On a small three-prong crane claw this piece anchors the links that make the prongs close. It fits round a 32 mm steel body, between two rings 11.5 mm apart, and must not turn. The link pivots lie in one plane, 8.2 mm from the upper ring and 3.3 mm from the lower as the claw hangs, at radius 25 mm and 120° apart; at each, a pair of 7 mm wide links stands 3.4 mm apart, held by a brass spacer 3 mm in diameter on which the joint turns. If the claw snags by one prong, that pivot sees up to 90 N along the claw's axis. It is in full view and touched by prizes; the yearly number is 3,000.

Three lugs on a thin ring would take several millings from solid; as a zinc casting they come in one shot, and a small two-part die is affordable at 3,000 a year. The die parts in the plane of the pivots, and ring and bore taper 1° from there. The lugs' flanks and the flat end of the set screw's boss lie along the die's opening and would drag in it if they were straight, so they taper 1° from the parting too, which takes 0.05 mm off each of these faces at its upper and lower edges.

The ring is 35 mm outside and 32.3 mm in the bore, so its wall runs from 1.35 mm at the parting to about 1.1 mm at the long end. The lugs are 3 mm thick at the parting, which leaves 0.2 mm to each link, and 6 mm high. At 90 N the lug's root sees 90 × 7.5 / 17.53 = 38.5 MPa, against 37.5 MPa with straight flanks.

The pivot holes, 3.1 mm, are drilled in a jig after casting, because they lie across the die's opening. That wall is too thin for a thread, so a 6 mm boss between two lugs takes an M3 set screw that stops the collar turning. It is chromed last.

The model, in CadQuery:

```python
"""Link collar. z = 0 is the height of the pivots, and the parting of the die; z points down the hanging claw, toward the prongs. It is cast without its cross holes."""

import math
import cadquery as cq

DRAFT = 1
SLOPE = math.tan(math.radians(DRAFT))
PRONGS = 3
RING_H = 6
RINGS_Z = (28.5, 46)
COLLAR_D, COLLAR_BORE, COLLAR_BOSS = 35, 32.3, (6, 19.5)
PIVOT_HOLE = 3.1
PIVOT_R, PIVOT_Z, LEVER, LUG_R, LINK_L = 12, 71.5, 16.5, 25, 29
PRONG_T = 3
LUG_H = 6
KNEE_R = PIVOT_R + LEVER
LINK_LEAN = math.degrees(math.asin((KNEE_R - LUG_R) / LINK_L))
LUG_Z = PIVOT_Z - LINK_L * math.cos(math.radians(LINK_LEAN))


def lathe(points):
    """A round piece about the z axis, from half its section as radius and height."""
    return cq.Workplane("XZ").polyline(points).close().revolve(360, (0, 0, 0), (0, 1, 0))


def turned(piece, angle):
    """A piece built along +x, turned about the z axis toward an angle."""
    return piece.rotate((0, 0, 0), (0, 0, 1), angle)


THIRDS = [k * 360 / PRONGS for k in range(PRONGS)]
COLLAR_SCREW_TURN = 60
drilled = True

low, high, r, bore = RINGS_Z[0] + RING_H - LUG_Z, RINGS_Z[1] - LUG_Z, COLLAR_D / 2, COLLAR_BORE / 2
lean = LUG_H * SLOPE

# Lugs and boss are first built 1 mm over, then cut back to their tapered faces
half = PRONG_T / 2
lug_taper = (
    cq.Workplane("YZ")
    .polyline([
        (half, 0), (half - lean, LUG_H), (lean - half, LUG_H),
        (-half, 0), (lean - half, -LUG_H), (half - lean, -LUG_H),
    ])
    .close()
    .extrude(COLLAR_D)
)
lug = (
    cq.Workplane("XZ")
    .center(LUG_R / 2 + 5, 0)
    .slot2D(LUG_R - 10 + LUG_H, LUG_H)
    .extrude(half + 1, both=True)
    .intersect(lug_taper)
)

reach = COLLAR_BOSS[1]
boss_taper = (
    cq.Workplane("XZ")
    .polyline([(0, -LUG_H), (reach - lean, -LUG_H), (reach, 0), (reach - lean, LUG_H), (0, LUG_H)])
    .close()
    .extrude(COLLAR_BOSS[0], both=True)
)
boss = cq.Workplane("YZ").circle(COLLAR_BOSS[0] / 2).extrude(reach + 1).intersect(boss_taper)

collar = lathe([(0, low), (r + low * SLOPE, low), (r, 0), (r - high * SLOPE, high), (0, high)])
for angle in THIRDS:
    collar = collar.union(turned(lug, angle))
collar = collar.union(turned(boss, COLLAR_SCREW_TURN))
collar = collar.cut(lathe([(0, low), (bore - low * SLOPE, low), (bore, 0), (bore + high * SLOPE, high), (0, high)]))

if drilled:
    screw_hole = cq.Workplane("YZ").circle(3 / 2).extrude(COLLAR_D)
    collar = collar.cut(turned(screw_hole, COLLAR_SCREW_TURN))
    pivot_hole = cq.Workplane("XZ").center(LUG_R, 0).circle(PIVOT_HOLE / 2).extrude(PRONG_T, both=True)
    for angle in THIRDS:
        collar = collar.cut(turned(pivot_hole, angle))

result = collar
```
